The high-voltage supply of a laser cutter sits deep in a narrow bay. For service it must come out through the rear wall together with whatever carries it. Design that carrier. Datum: centre of the wall's opening, on the wall's outer face, x to the right as seen from the machine's front.

- Opening: 97.6 wide, 238 high.
- Threads for four M4 screws from outside: x ±30, z ±126.
- A partition's face runs inward from the opening's left edge, x -48.8.
- Supply: 1.9 kg, base 144 deep x 228 high, 91 thick. It stands on edge with its base toward the partition, its middle 82 inside the wall. Four M4 fixings, 110 apart in depth and 218 in height.
- The opening must be covered, and the carrier earthed through its screws.
- Yearly need: 400.

Two jobs meet at a corner: a plate for the supply and a cover for the hole. One 2 mm DC01 sheet with a single bend does both.

The side plate is 234 mm high, which leaves 2 mm above and below in the opening, and reaches 148 mm back from the cover's outer face. It runs 0.8 mm from the partition, so no screw head fits behind it. Its four 4 mm holes take press-in studs that finish flush. With the plate, the supply ends 3.8 mm short of the opening's right edge and slides through. A window of 86 x 180 mm is cut behind the supply.

The cover is 266 mm high and laps the wall by 14 mm at top and bottom, where the 4.5 mm screw holes are. It laps 6 mm on the right, but leaves a 1 mm slit at the bend, and a gap of 7 x 2 mm above and below the bend, where the taller cover has not yet begun. The sheet is powder-coated, so serrated washers under the wall screws must bite through to earth it.

CAD program (CadQuery, mm):

```python
"""Supply drawer. Carries the tube supply, and comes out through the rear wall with it.

Drawn in the machine's coordinates, y toward its rear and z up: the brief's datum lies at x 915, y 700, z 633.
"""

import cadquery as cq

PLATE = 2
CLEAR = {3: 3.4, 4: 4.5, 5: 5.5, 6: 6.6, 8: 9}
DEPTH = 700
HATCH_X, HATCH_WIDTH, HATCH_HEIGHT, HATCH_DEPTH, HATCH_WINDOW = 867, 96, 234, 148, (86, 180)  # drawer of the tube supply
HATCH_PLAY, HATCH_LAP, HATCH_SCREW_SPAN = 2, 7, 60
TUBE_SUPPLY = dict(at=(618, 633), screws=[(x, y) for x in (-55, 55) for y in (-109, 109)])

HATCH_MID = (HATCH_X + HATCH_WIDTH / 2, TUBE_SUPPLY["at"][1])

face, edge, z = DEPTH + PLATE, HATCH_X + HATCH_WIDTH + HATCH_LAP, HATCH_MID[1]
bend = HATCH_X + 2 * PLATE

# bent sheet, with an inside radius of one thickness
part = (
    cq.Workplane("XY", origin=(0, 0, z - HATCH_HEIGHT / 2))
    .polyline([
        (edge, face),
        (HATCH_X, face),
        (HATCH_X, face - HATCH_DEPTH),
        (HATCH_X + PLATE, face - HATCH_DEPTH),
        (HATCH_X + PLATE, DEPTH),
        (edge, DEPTH),
    ])
    .close()
    .extrude(HATCH_HEIGHT)
)
part = part.edges("(|Z) and (<X) and (>Y)").fillet(2 * PLATE)
part = part.edges(cq.selectors.NearestToPointSelector((HATCH_X + PLATE, DEPTH, z))).fillet(PLATE)

# front plate, which laps over the wall
front = (
    cq.Workplane("XZ", origin=((bend + edge) / 2 + 1, face, z))
    .rect(edge - bend - 2, HATCH_HEIGHT + 2 * HATCH_PLAY + 4 * HATCH_LAP)
    .extrude(PLATE)
    .edges("|Y")
    .fillet(3)
)
part = part.union(front)

# window and screws of the tube supply
side = cq.Workplane("YZ", origin=(HATCH_X, *TUBE_SUPPLY["at"]))
window = side.rect(*HATCH_WINDOW).extrude(PLATE).edges("|X").fillet(10)
holes = side.pushPoints(TUBE_SUPPLY["screws"]).circle(4 / 2).extrude(PLATE)
part = part.cut(window).cut(holes)

# screws of the drawer
screws = (
    cq.Workplane("XZ", origin=(HATCH_MID[0], face, z))
    .rarray(HATCH_SCREW_SPAN, HATCH_HEIGHT + 2 * (HATCH_PLAY + HATCH_LAP), 2, 2)
    .circle(CLEAR[4] / 2)
    .extrude(PLATE)
)
result = part.cut(screws)
```
